- Closes the open side of a small camera and battery case that hangs under an indoor blimp.
- Case rim, in mm from the middle of its top edge: corners at (44, 0), (−44, 0), (−44, −140), (−60, −172), (−60, −262), (54, −203) and (44, −172), rounded at 8. The wall is 2.4 thick.
- Four posts, 12 across, end level with the rim and hold M3 threads at (36, −8), (−36, −8), (−52, −249) and (44.5, −199).
- A battery behind (0, −36) ends 4 mm below the rim. A glued foam pad presses on it with about 4 N.
- A circuit board at (6, −82) and a radio at (16, −168) give off most of the 2.7 W inside. The board's lamps must be seen from outside.
- Indoor use; low weight. It is opened for service.
- 60 a year.

With an odd outline and only 60 a year, printing in PA12 avoids a mould. The plate follows the case's outline and is 2.4 mm thick, with a 0.8 mm chamfer round the outside.

The two screws on the long side are about 240 mm apart, and a plain plate would bow between them. A lip 8 mm deep and 1.9 mm thick stiffens the edge and centres the lid, with 0.5 mm of play to the case wall. It is cut away 1.5 mm clear of each post. The screw holes are 3.6 mm for M3.

Two rows of seven slots, each 22 × 2.5 mm, let the warmth out, about 750 mm² in all. One row lies over the board, so its lamps show through, and the other over the radio. Bars of 4.5 mm stay between the slots. The area over the battery is left plain for the foam pad.

CAD program (CadQuery, mm):

```python
"""Lid. Its inner face is z = 0."""

import cadquery as cq

CASE_OUTLINE = [(44, 0), (-44, 0), (-44, -140), (-60, -172), (-60, -262), (54, -203), (44, -172)]
CASE_WALL = 2.4
CASE_CORNER = 8
LID, LID_LIP, LID_PLAY = 2.4, 8, 0.5  # the lip keeps the lid flat between its screws
LID_SCREWS = [(36, -8), (-36, -8), (-52, -249), (44.5, -199)]
POST_D = 12
VENT_ROWS, VENT_SLOT, VENT_PITCH, VENTS = [(8, -82), (6, -168)], (22, 2.5), 7, 7  # the power and charge lamps show through the upper row
CLEAR = {2: 2.4, 3: 3.6, 5: 5.5, 6: 6.6, 8: 8.4, 12: 12.4, 22: 22.4, 34: 34.5}  # clearance holes


def case_outline(inset=0):
    wire = cq.Wire.makePolygon([cq.Vector(x, y, 0) for x, y in CASE_OUTLINE], close=True)
    wire = wire.fillet2D(CASE_CORNER, wire.Vertices())
    outline = cq.Workplane("XY", obj=wire).toPending()
    return outline.offset2D(-inset) if inset else outline


lid = case_outline().extrude(LID).faces(">Z").edges().chamfer(0.8)

lip = (
    case_outline(CASE_WALL + LID_PLAY)
    .extrude(-LID_LIP)
    .cut(case_outline(2 * CASE_WALL).extrude(-LID_LIP))
    .cut(cq.Workplane("XY").pushPoints(LID_SCREWS).circle(POST_D / 2 + 1.5).extrude(-LID_LIP))
)
lid = lid.union(lip)

lid = lid.cut(cq.Workplane("XY").pushPoints(LID_SCREWS).circle(CLEAR[3] / 2).extrude(LID))
for x, y in VENT_ROWS:
    lid = lid.cut(
        cq.Workplane("XY", origin=(x, y, 0))
        .rarray(VENT_PITCH, 1, VENTS, 1)
        .slot2D(*VENT_SLOT, angle=90)
        .extrude(LID)
    )

result = lid
```
